A robot's base motor drives a hollow shaft through one pair of spur gears. Design the large gear on that shaft.

- The small gear has 23 teeth of module 2 at 20°, is 22 mm wide, and runs 124 mm from the shaft's axis.
- The shaft is 85.5 mm in diameter with a key 12 mm wide and 20 mm long that stands 2.5 mm proud. The gear sits between a 92 mm shoulder and a ball bearing, 23 mm apart. The bearing's inner ring measures 93 mm outside; its outer ring must not be touched.
- The bearing's seat on the shaft is 85 mm in diameter, and the gear goes on over it.
- The housing round the gear is bored to 209 mm.
- The small gear turns at up to 3,000 rpm, both ways, with 19 N m at peak.
- Lubrication is grease, shared with the reducer. Quantity: 400 a year.

The centre distance settles the teeth: 2 × 124 / 2 − 23 = 101. The tip diameter is then 206 mm, which leaves 1.5 mm all round in the housing.

The tooth force is 19 / 0.023 = 826 N. On a 20 mm face that gives about 50 MPa at the root, so bending is no concern. Wear is: the mesh runs at 3,000 rpm in grease that also feeds the reducer. I therefore hob the teeth in 16MnCr5, case-harden them and grind the bore afterwards.

The toothed part is 20 mm wide, 1 mm inside the small gear at each end. The other 3 mm of length is a collar of 89 mm. It bears on the inner ring only and holds the teeth clear of the outer one.

One keyway, 12 mm wide and cut right through, takes 83 N m at about 39 MPa on the key's side.

The model, in CadQuery:

```python
"""J1 centre gear."""

import math
import cadquery as cq

LEAD_IN = 0.5
MODULE = 2
WHEEL = 101
WIDTH = 20
KEY = 12
BEARING_BORE = 85
WHEEL_HUB = 3
KEY_RISE = 2.5
BACKLASH = 0.06


def polar(r, angle):
    return r * math.cos(math.radians(angle)), r * math.sin(math.radians(angle))


def gear_outline(plane, module, teeth):
    """Involute teeth of 20 degrees, the first on +X."""
    pitch, pressure = module * teeth / 2, math.radians(20)
    base, root, tip = pitch * math.cos(pressure), pitch - 1.25 * module, pitch + module
    middle = (root + tip) / 2

    def point(r, tooth, side):
        roll = math.acos(base / r)
        half = (math.pi / 2 - BACKLASH) / teeth + math.tan(pressure) - pressure - math.tan(roll) + roll
        return polar(r, 360 * tooth / teeth + side * math.degrees(half))

    outline = plane.moveTo(*point(root, 0, -1))
    for k in range(teeth):
        outline = (
            outline.threePointArc(point(middle, k, -1), point(tip, k, -1))
            .lineTo(*point(tip, k, 1))
            .threePointArc(point(middle, k, 1), point(root, k, 1))
            .lineTo(*point(root, k + 1, -1))
        )
    return outline.close()


def keyway_top(d):
    return d / 2 + KEY_RISE + 0.3


# The centre gear's bore, which passes over the bearing's seat
hole, length = BEARING_BORE + 0.5, WIDTH + WHEEL_HUB
bore_r = hole / 2
hub_r = (BEARING_BORE + 4) / 2
tip_r = MODULE * (WHEEL + 2) / 2

# A turned blank on z = 0, with a lead-in on each open edge
gear = (
    cq.Workplane("XZ")
    .polyline([
        (bore_r + LEAD_IN, 0),
        (hub_r - LEAD_IN, 0),
        (hub_r, LEAD_IN),
        (hub_r, WHEEL_HUB),
        (tip_r - LEAD_IN, WHEEL_HUB),
        (tip_r, WHEEL_HUB + LEAD_IN),
        (tip_r, length - LEAD_IN),
        (tip_r - LEAD_IN, length),
        (bore_r + LEAD_IN, length),
        (bore_r, length - LEAD_IN),
        (bore_r, LEAD_IN),
    ])
    .close()
    .revolve(360, (0, 0, 0), (0, 1, 0))
)

# For a key on +X, with 0.3 mm of room over its top
keyway = cq.Workplane("XY").box(keyway_top(hole), KEY, length, centered=(False, True, False))
gear = gear.cut(keyway)

rim = cq.Workplane("XY", origin=(0, 0, WHEEL_HUB)).circle(MODULE * (WHEEL / 2 + 3))
waste = gear_outline(rim, MODULE, WHEEL).extrude(WIDTH)

result = gear.cut(waste)
```
